The control box of a tracked robot needs its two long walls, two a year. Each is welded to a bent hull of 2 mm aluminium 5052 that forms floor, slopes and ends, and whose edge butts against the wall's inner face.

Measured from the underside at mid-length, the hull is flat to 211.5 mm either way, rises at 45° to 36 mm high at 247.5 mm, then stands upright to 192 mm. Its lower bends have a 4 mm outside radius. Two cross members slide through the wall at assembly, each 24 mm wide and 14 high, centred 90 mm either side of the middle, undersides 4 mm up. They carry the track loads themselves. A cable harness passes 55 mm from the middle and 10 mm up, in an oval grommet for a 24 x 12 mm slot; on the opposite wall it lies toward the other end. The rim carries a 3 kg arm, and hands reach over it.

The wall is a flat shape with a few openings, so I laser-cut it from 5052, which welds well, in the hull's own 2 mm so that both edges of the seam melt alike. The outline follows the hull, with 4 mm corners at the bends.

Each cross member gets one window of 24.6 x 14.6 mm. That is 0.3 mm of play all round, enough to slide through, and it keeps the track loads out of the wall. The strip below the window is 3.7 mm high. The harness slot is 24 x 12 mm to suit its grommet.

The windows lie symmetrically about the middle and the harness changes ends from wall to wall, so one part turned end for end serves both sides. The outer face's outline and the inner edge of the rim are broken by 0.3 mm for hands. The other inner edges stay sharp, since they lie in the seam.

CAD program (FreeCAD, mm):

```python
"""Box side."""

import math
import FreeCAD as App
import Part
from FreeCAD import Vector

EDGE_BREAK = 0.3  # on the cut edges that a hand meets
BOX_L = 495
BOX_WALL_H = 156
BOX_SLOPE = 36
BOX_T = 2
BOX_BEND_R = 2
HARNESS_X, HARNESS_H, HARNESS_SLOT = 55, 10, (24, 12)  # at the wall's foot; its grommet passes an XT60 plug
LINK_T = 12
LINK_H = 14
LINK_PLAY = 0.3
LAP_X = 90
LINK_X = (LINK_T / 2 + LAP_X, LINK_T / 2 - LAP_X)
LINK_POST = 4


def hull_outline(inset):
    """Side view of the box, inset from its outside."""
    x, foot, ease = BOX_L / 2 - inset, BOX_L / 2 - BOX_SLOPE, inset * math.tan(math.radians(22.5))
    half = [(foot - ease, inset), (x, BOX_SLOPE + ease), (x, BOX_SLOPE + BOX_WALL_H)]
    points = [Vector(x, y, 0) for x, y in half + [(-x, y) for x, y in half[::-1]]]
    radius = BOX_BEND_R + BOX_T - inset
    corners = []
    for i, p in enumerate(points):
        if i in (2, 3):  # the top corners stay sharp
            corners.append([p])
            continue
        u = (points[i - 1] - p).normalize()
        v = (points[(i + 1) % len(points)] - p).normalize()
        half_angle = u.getAngle(v) / 2
        setback = radius / math.tan(half_angle)
        middle = p + (u + v).normalize() * (radius / math.sin(half_angle) - radius)
        corners.append([p + u * setback, middle, p + v * setback])
    edges = []
    for i, corner in enumerate(corners):
        edges.append(Part.LineSegment(corners[i - 1][-1], corner[0]).toShape())
        if len(corner) == 3:
            edges.append(Part.Arc(*corner).toShape())
    return Part.Face(Part.Wire(edges))


def slot(x, y, length, width):
    """Cutter for a slot with round ends, centred on x, y."""
    r, c = width / 2, (length - width) / 2
    a, b = Vector(x - c, y - r, 0), Vector(x + c, y - r, 0)
    d, e = Vector(x + c, y + r, 0), Vector(x - c, y + r, 0)
    wire = Part.Wire([
        Part.LineSegment(a, b).toShape(),
        Part.Arc(b, Vector(x + c + r, y, 0), d).toShape(),
        Part.LineSegment(d, e).toShape(),
        Part.Arc(e, Vector(x - c - r, y, 0), a).toShape(),
    ])
    return Part.Face(wire).extrude(Vector(0, 0, BOX_T))


side = hull_outline(0).extrude(Vector(0, 0, BOX_T))
outside = [e for e in side.Edges if abs(e.CenterOfMass.z - BOX_T) < 0.01]
inside = [e for e in side.Edges
          if abs(e.CenterOfMass.z) < 0.01 and abs(e.CenterOfMass.y - BOX_SLOPE - BOX_WALL_H) < 0.01]
side = side.makeChamfer(EDGE_BREAK, outside + inside)  # the other inside edges lie in the seam

cutters = [slot(HARNESS_X, HARNESS_H, *HARNESS_SLOT)]
link_w, link_h = LINK_T + 2 * LINK_PLAY, LINK_H + 2 * LINK_PLAY
for end in (1, -1):
    for x in LINK_X:
        corner = Vector(end * x - link_w / 2, LINK_POST + LINK_H / 2 - link_h / 2, 0)
        cutters.append(Part.makeBox(link_w, link_h, BOX_T, corner))
side = side.cut(cutters[0].multiFuse(cutters[1:]).removeSplitter()).removeSplitter()

result = side
Part.show(result)
```
